Two 7007 angular contact bearings, matched back to back, guide the robot's turning column in one 62 mm bore. I need the piece that keeps their outer rings 109 mm apart. The inner rings have an aluminium spacer of their own, and the light preload is right only if both spacers are equally long, anywhere between 18 and 26 °C.

Heights count from the lower ring's upper face. An M5 home switch comes in radially at 56. On the same side, at 36, an M4 set screw must be passed through to the column during assembly. Everything that turns stays within 46 mm diameter. If the arm is blocked while the lift pushes, the outer rings pass on up to 1 kN axially. Twenty a year, for a cleanroom machine.

Length is what matters here: the ring must match the inner spacer to within microns. It is turned from 6061 tube, and its ends are lapped together with the inner spacer. Aluminium is chosen because the other spacer is aluminium. A stainless ring would grow differently by 109 x 6 millionths x 8 °C, about 5 microns, and that would shift a light preload.

The outside is 61.85, so the ring slides into the 62 bore. The inside is 55, which leaves a 3.4 wall on the outer rings and 4.5 of air round the turning parts. At the holes about 600 mm² of section remains, so 1 kN makes less than 2 MPa.

Two 8 mm holes through one side, at 36 and 56, let the set screw and the switch pass. They are wider than either, so the ring needs no exact angle in the bore.

The part in FreeCAD (millimetres):

```python
"""Turn spacer. Between the outer rings; the home switch reaches in through the upper hole, and the M4 set screw is passed in through the lower."""

import FreeCAD as App
import Part
from FreeCAD import Vector

BEARINGS = {"608": (8, 22, 7), "688": (8, 16, 5), "6001": (12, 28, 8), "7007": (35, 62, 14), "71802": (15, 24, 5), "71804": (20, 32, 7)}
DECK_Z = 780
HEAD_T = 12
HEAD_Z = DECK_Z - HEAD_T
LIFT_UP = 250
BUFFER_H = 8
CARRIAGE_TOP = HEAD_Z - BUFFER_H - LIFT_UP
HOUSING_H = 140
HOUSING_Z = CARRIAGE_TOP - HOUSING_H
HOME_Z = HOUSING_Z + HOUSING_H / 2
FLAG_SCREW_Z = HOME_Z - 20
TURN_BEARING_TOP = CARRIAGE_TOP - 3

TURN_SPACER_Z = HOUSING_Z + BEARINGS["7007"][2]

_, seat, width = BEARINGS["7007"]
h = TURN_BEARING_TOP - width - TURN_SPACER_Z

piece = Part.makeCylinder((seat - 0.15) / 2, h)
piece = piece.cut(Part.makeCylinder((seat - 7) / 2, h))
for z in (HOME_Z, FLAG_SCREW_Z):
    piece = piece.cut(Part.makeCylinder(8 / 2, seat, Vector(0, 0, z - TURN_SPACER_Z), Vector(0, 1, 0)))

result = piece
Part.show(result)
```
